Two thin skins form a drone's tail. At the top of its arch they need a support that keeps the aerofoil's shape, from nose to tail.

Datum: the leading edge on the centre line, at mid-height. The chord is 301 mm. Inside the 0.8 mm skins the room is about 28 mm high at 76 mm from the datum. It closes at the leading edge, and to about 7.6 mm at 261 mm (surface supplied). A 3 mm cross spar stands 140 mm behind the datum. It is lowered in from above after this piece lies in the lower skin, and is slotted from its own lower edge up to mid-height.

Loads are light: the skins' air pressure and handling. Every gram counts, this far behind the centre of gravity. 60 a year.

Nothing here needs strength, only a true outline and a surface to glue. Laser-cut 3 mm plywood gives both, and the edge is wide enough for a bead of epoxy under each skin.

The rib is 252 mm long. It starts 9 mm behind the leading edge and stops 40 mm before the trailing edge, where the skins close and hold each other. Its edges lie one 0.15 mm glue line inside them.

A 3.2 mm notch from the top down to mid-height takes the spar, which is slotted from below, so the two hold each other in place. The 0.2 mm of play still lets the rib turn by almost 4°, about 8 mm at its front end, so it is set with a square against the spar before the epoxy hardens. Two round-ended slots, 84 × 12 and 50 × 8 mm, save weight. They leave about 4 mm of wood to the edges at the thinnest place, and about 20 mm on each side of the notch.

The part in build123d (millimetres):

```python
"""Tail rib. It lies flat, with x forward and its height along y; the datum, the leading edge at mid-height, is at x = -636, y = 390."""

import math
from bisect import bisect
from collections import namedtuple
from functools import cache
from itertools import pairwise
from build123d import *

TAIL_SKIN = 0.8
PLY = 3
BOND = 0.15
TAIL_ROWS = (
    (0, -636, -937, 15, -15, -712, -712, 0),
    (40, -636, -937, 16, -16, -713, -713, 0),
    (82, -637, -937, 18, -18, -715, -715, 0),
    (128, -641, -936, 18, -18, -722, -722, 0),
    (176, -656, -933, 16, -16, -735, -735, 0),
    (216, -679, -930, 14, -14, -752, -752, 0),
    (243, -706, -927, 12, -12, -772, -772, 0),
    (263, -739, -925, 10, -10, -795, -795, 0),
    (279, -785, -926, 7, -7, -828, -828, 0),
    (288, -840, -929, 4, -4, -867, -867, 0),
    (292, -885, -931, 2, -2, -900, -900, 0),
)
TAIL_APEX_Z, TAIL_ARCH_R, TAIL_DROOP = 390, 123, 41
TAIL_SPAR_X = -776


def side_plane(y):
    """x forward and z up, at y; what is extruded from it grows toward -y."""
    return Plane((0, y, 0), x_dir=(1, 0, 0), z_dir=(0, -1, 0))


def spaced(start, end, count):
    return [start + (end - start) * k / count for k in range(count + 1)]


@cache
def bending(rows):
    """Second derivatives of the fair curves (natural splines) through each column of the rows."""
    steps = [b[0] - a[0] for a, b in pairwise(rows)]
    columns = []
    for c in range(1, len(rows[0])):
        rates = [(b[c] - a[c]) / h for (a, b), h in zip(pairwise(rows), steps)]
        carry, value = [0.0], [0.0]
        for (g, h), (p, q) in zip(pairwise(steps), pairwise(rates)):
            pivot = 2 * (g + h) - g * carry[-1]
            value.append((6 * (q - p) - g * value[-1]) / pivot)
            carry.append(h / pivot)
        second = [0.0]
        for k, v in zip(carry[::-1], value[::-1]):
            second.append(v - k * second[-1])
        columns.append(second[::-1])
    return columns


@cache
def row_at(rows, station):
    """The sizes at a station between the rows."""
    k = min(max(bisect([r[0] for r in rows], station) - 1, 0), len(rows) - 2)
    step = rows[k + 1][0] - rows[k][0]
    b = (station - rows[k][0]) / step
    a = 1 - b
    return [a * low + b * high + ((a ** 3 - a) * m[k] + (b ** 3 - b) * m[k + 1]) * step ** 2 / 6
            for low, high, m in zip(rows[k][1:], rows[k + 1][1:], bending(rows))]


def both_sides(rows):
    return (*((-r[0], *r[1:]) for r in rows[:0:-1]), *rows)


def tail_chord(y):
    on_arch = min(abs(y), TAIL_ARCH_R * math.sin(math.radians(TAIL_DROOP)))
    return TAIL_APEX_Z - TAIL_ARCH_R + math.sqrt(TAIL_ARCH_R ** 2 - on_arch ** 2) - (abs(y) - on_arch) * math.tan(math.radians(TAIL_DROOP))


Foil = namedtuple("Foil", "rows chord bond skin bed")  # its rows, the height of its chord at y, the glue line in its trailing edge, its skins' thickness, and the elastic bed under them
Skin = namedtuple("Skin", "point side plane")  # point(station, u) in plane(station); side 1 if u runs anticlockwise
TAIL = Foil(both_sides(TAIL_ROWS), tail_chord, BOND, TAIL_SKIN, 0)


def foil_height(foil, x, y, side):
    """Height of an aerofoil's back (side 1) or belly (side -1). Its trailing edge is two skins and a glue line thick."""
    nose, tail, back, belly, back_x, belly_x, share = row_at(foil.rows, y)
    crest, crest_x = (back, back_x) if side > 0 else (belly, belly_x)
    if x < crest_x:
        edge = side * (foil.skin * (1 - 0.1 * share ** 2 * (side > 0)) + foil.bond / 2) * math.hypot(1, foil.chord(y + 0.5) - foil.chord(y - 0.5))
        t, reflex = (crest_x - x) / (crest_x - tail), 0.5 + share * (-0.5 if side > 0 else 0.9)
        return foil.chord(y) + crest + (edge - crest) * t * t * (1 + reflex * (1 - t))
    round_nose = math.sqrt(max(1 - ((x - crest_x) / (nose - crest_x)) ** 2, 0))
    point = (1 - share) * (1 - (back - belly) / 2 / abs(crest)) + share * (0.45 if side > 0 else 0.32)
    return foil.chord(y) + crest * round_nose * (1 - point + point * round_nose)


def foil_skin(foil, side):
    """One face of an aerofoil, from its leading edge (u = 0) to its trailing edge (u = 1)."""
    def point(y, u):
        nose, tail = row_at(foil.rows, y)[:2]
        x = nose + (tail - nose) * (1 - math.cos(u * math.pi / 2))
        return complex(x, foil_height(foil, x, y, side))

    return Skin(point, side, side_plane)


def sunk(skin, station, u, depth):
    """The point that lies a depth under a skin, in the plane of its station."""
    along = skin.point(station, u + 1e-4) - skin.point(station, u - 1e-4)
    inward = along / abs(along) * 1j * skin.side
    drift = ((skin.point(station + 0.2, u) - skin.point(station - 0.2, u)) / inward).real / 0.4
    return skin.point(station, u) + inward * depth * math.hypot(1, drift)


def skin_height(foil, x, y, side, depth=0.0):
    """Height of the face that lies a depth under an aerofoil's back or belly."""
    nose, tail = row_at(foil.rows, y)[:2]
    above = x
    for _ in range(5):
        found = sunk(foil_skin(foil, side), y, max(math.acos(min(1 - (nose - above) / (nose - tail), 1)) * 2 / math.pi, 0.001), depth)
        above += x - found.real
    return found.imag


def web_edge(foil, start, end, side, thickness):
    """Points (along, z) of the upper or lower edge of an upright plate between two places, a glue line inside the skin."""
    a, b = Vector(start), Vector(end)
    aside = (b - a).normalized().cross(Vector(0, 0, thickness / 2))
    shares = [(1 - math.cos(t)) / 4 + t / math.pi / 2 for t in spaced(0, math.pi, 28)]
    return [((b - a).length * t, side * min(side * skin_height(foil, p.X, p.Y, side, foil.skin + foil.bed + BOND) for p in (a + (b - a) * t + aside, a + (b - a) * t - aside)))
            for t in shares]


def between_edges(*edges):
    with BuildSketch() as outline:
        with BuildLine():
            upper, lower = (Spline(points) for points in edges)
            Line(upper @ 0, lower @ 0)
            Line(upper @ 1, lower @ 1)
        make_face()
    return outline.sketch


def web_outline(foil, start, end, thickness=PLY):
    return between_edges(*(web_edge(foil, start, end, side, thickness) for side in (1, -1)))


def rib_ends(foil, y, rear=None, front=None):
    nose, tail = row_at(foil.rows, y)[:2]
    return rear or round(tail + 40), front or round(nose - 9)


def rib_outline(foil, y, rear=None, front=None):
    """A rib's outline, in the aircraft's x and z."""
    rear, front = rib_ends(foil, y, rear, front)
    return web_outline(foil, (rear, y), (front, y)).moved(Location((rear, 0)))


outline = rib_outline(TAIL, 0)
rounds = ()
slots = [(-712, TAIL_APEX_Z, 84, 12), (-822, TAIL_APEX_Z, 50, 8)]
squares = [(TAIL_SPAR_X, TAIL_APEX_Z + 20, PLY + 0.2, 40)]
tabs = ()
thickness = PLY

with BuildPart() as flat:
    with BuildSketch():
        add(outline)
        for x, y, length, height in tabs:
            with Locations((x, y)):
                Rectangle(length, height)
        for x, y, d in rounds:
            with Locations((x, y)):
                Circle(d / 2, mode=Mode.SUBTRACT)
        for x, y, length, height in slots:
            with Locations((x, y)):
                RectangleRounded(length, height, min(min(length, height) / 2 - 0.5, 10), mode=Mode.SUBTRACT)
        for x, y, length, height in squares:
            with Locations((x, y)):
                Rectangle(length, height, mode=Mode.SUBTRACT)
    extrude(amount=thickness / 2, both=True)

result = flat.part
```
